Door hinges are screwed to hollow aluminium uprights with 2 mm walls, and nobody can reach inside once the door is built. This part sits behind the wall and gives the screws their thread.

- Four hinges on each upright, their middles at 65, 1001, 1498 and 1614 from the part's lower end. Each has three stainless M4 countersunk screws, at its middle and 42 above and below.
- Screws are 10 long overall and first pass 2.5 of hinge and the 2 mm wall.
- Drivers pass through 9 mm holes centred 14.25 to each side of the screw line.
- The upright's ends are open until the frame is joined. The free depth behind the wall is 14.
- Pushing the open leaf against its stop with 300 N pulls the top hinge straight off the wall with about 500 N. The pull acts at the hinge pin, 31.5 to one side of the screw line; the hinge plate ends 13 to the other side.
- Worn hinges are replaced over the years.
- Indoors, wiped wet. 800 a year.

Loose nuts cannot be held inside a closed section, so one bar carries all twelve threads and slides in from the open end. Once the first screw bites, the other holes line up.

Flat bar of 19.05 x 4 needs only sawing to 1680, drilling and tapping. The width stays just inside the 19.5 left between the driver holes. The screws reach 5.5 past the wall, so they fill the full 4 mm: 5.7 turns of M4, against fewer than three in the wall alone.

I choose 304 stainless because the threads are used again each time a hinge is replaced, and because they stay free of rust where nobody can see them. Stainless screws can seize in stainless threads, so each gets anti-seize paste before it goes in. The 500 N on the top hinge acts at its pin and pries the hinge plate about its far edge, so the screws hold 500 x 44.5 / 13 = 1710 N, about 570 N each. That is 65 MPa in an M4, well under the 200 at which even soft stainless yields. The bar also spreads that pull along the wall.

CAD program (OpenSCAD, mm):

```openscad
// Backing plate. One flat bar inside a jamb or stile takes the screws of all four hinges.
// z = 0 is the middle of the door's height, 845 above the bar's lower end.

$fn = 96;

STOUT = 1.9;
TUBE = 38.1;
FLOOR = TUBE + STOUT;  // foot of the door opening, above the ground
CEILING = 2010;
DOOR_MID = (CEILING + FLOOR) / 2;
HINGE_ZS = [245, 1181, 1678, 1794];
HINGE_SCREWS = [-42, 0, 42];
BACKING_W = 19.05;
BACKING_T = 4;
BACKING_SPAN = [180 - DOOR_MID, 1860 - DOOR_MID];
SCREW_D = 4;

function length(span) = span[1] - span[0];

hinge_screw_zs = [for (z = HINGE_ZS, dz = HINGE_SCREWS) z + dz - DOOR_MID];

// Round holes along x that run so far to each side of the plane x = 0.
module holes(zs, d, reach = 4) {
    for (z = zs)
        translate([0, 0, z])
            rotate([0, 90, 0])
                cylinder(d = d, h = 2 * reach, center = true);
}

difference() {
    translate([-BACKING_T / 2, -BACKING_W / 2, BACKING_SPAN[0]])
        cube([BACKING_T, BACKING_W, length(BACKING_SPAN)]);
    holes(hinge_screw_zs, SCREW_D);
}
```
